One of two doors on a robot stand's control cabinet: yours hangs on the left, seen from outside. It closes flush in a 2 mm steel front. The space from the opening's left edge to the other door's free edge is 492 mm, and the opening is 462 mm high. Keep 3 mm gaps on all sides.

From the door's left edge at mid-height, two hinges take M4 screws from behind, 12.5 mm in and at heights of ±141 and ±165 mm. A quarter-turn lock has a 22 mm barrel with two flats 20 mm apart, a 28 mm collar and a tongue that is 18 mm wide and reaches 40 mm from its axis. Locked, the tongue must bear at least 10 mm behind the front above the opening.

Hands pull at the free edge many times a week. Indoors; 1,000 a year.

The gaps fix the outline at 486 × 456 mm. A flat 2 mm sheet of that size would flex at its free edge, where people pull it and where no hinge holds it. So that edge is folded inward to 15 mm deep, which stiffens it and gives the hand a rounded edge in front. But fingers that pull the door hook behind the fold, on its cut edge, where sharp corners could cut them. So both corners of that edge are rounded to 0.5 mm in the flat blank, before the bend is made. The other edges stay flat, and one bend completes the part. DC01 takes the 2 mm inside radius without cracking.

The lock sits 24 mm below the top edge. Its tongue crosses that and the 3 mm gap, and bears on the last 13 mm of its 40. Sideways the lock is 46.5 mm from the free edge, so the tongue's corner, 41 mm out, also clears the fold.

The lock's hole is 22.5 mm with flats 20.3 mm apart, which keep the barrel from turning with the key. Four 4.5 mm holes take the hinge screws. All cutouts are made in the flat blank.

The model, in build123d:

```python
"""Left door, seen from outside with y up. The origin is the middle of its inner face, 243 mm from the left edge; z points outward."""

from build123d import *

CLEARANCE = {2.5: 2.9, 3: 3.4, 4: 4.5, 5: 5.5, 6: 6.6, 8: 9, 10: 11, 12: 13.5}
PANEL_T = 2
DOOR_W = 486
DOOR_H = 456
DOOR_GAP = 3
DOOR_FOLD = 15
FOLD_ROUND = 0.5
LATCH_FLATS = 20
LATCH_X = 48
LATCH_DROP = 24
HINGE_DROP = 75
HINGE_W = 20
LAMP_D = 22
FLIP = Rot(180, 0, 0)
HINGE_X = DOOR_W + DOOR_GAP


def hinge_screws(x, y):
    """The screws of the two hinge leaves on a panel that is seen from outside, put in from behind."""
    return [Pos(x, y + end * (DOOR_H / 2 - HINGE_DROP) + side * 12, 0) * FLIP for end in (1, -1) for side in (1, -1)]


def latch_spot(side):
    """Side is 1 for the door that hangs on its right edge, -1 for the left one."""
    return side * (LATCH_X - HINGE_X / 2), DOOR_H / 2 - LATCH_DROP


def door_cutouts(side):
    """The lock's hole, whose flats keep its barrel from turning, and the hinges' holes."""
    with BuildSketch(mode=Mode.PRIVATE) as cutouts:
        with Locations(latch_spot(side)):
            Circle(LAMP_D / 2 + 0.25)
            Rectangle(LATCH_FLATS + 0.3, 2 * LAMP_D, mode=Mode.INTERSECT)
        with Locations([place.position for place in hinge_screws(side * (HINGE_X / 2 - HINGE_W + 6), 0)]):
            Circle(CLEARANCE[4] / 2)
    return cutouts.sketch


side = -1

with BuildPart() as leaf:
    with BuildSketch(Plane.XZ) as section:
        free = -side * DOOR_W / 2
        Polygon((-free, 0), (-free, PANEL_T), (free, PANEL_T), (free, PANEL_T - DOOR_FOLD), (free + side * PANEL_T, PANEL_T - DOOR_FOLD),
                (free + side * PANEL_T, 0), align=None)
        fillet(section.vertices().sort_by_distance((free, PANEL_T))[0], 2 * PANEL_T)
        fillet(section.vertices().sort_by_distance((free + side * PANEL_T, 0))[0], PANEL_T)
        fillet(section.vertices().group_by(Axis.Y)[0], FOLD_ROUND)  # the cut edge, on which fingers pull
    extrude(amount=DOOR_H / 2, both=True)
    extrude(door_cutouts(side), PANEL_T, mode=Mode.SUBTRACT)

result = leaf.part
```
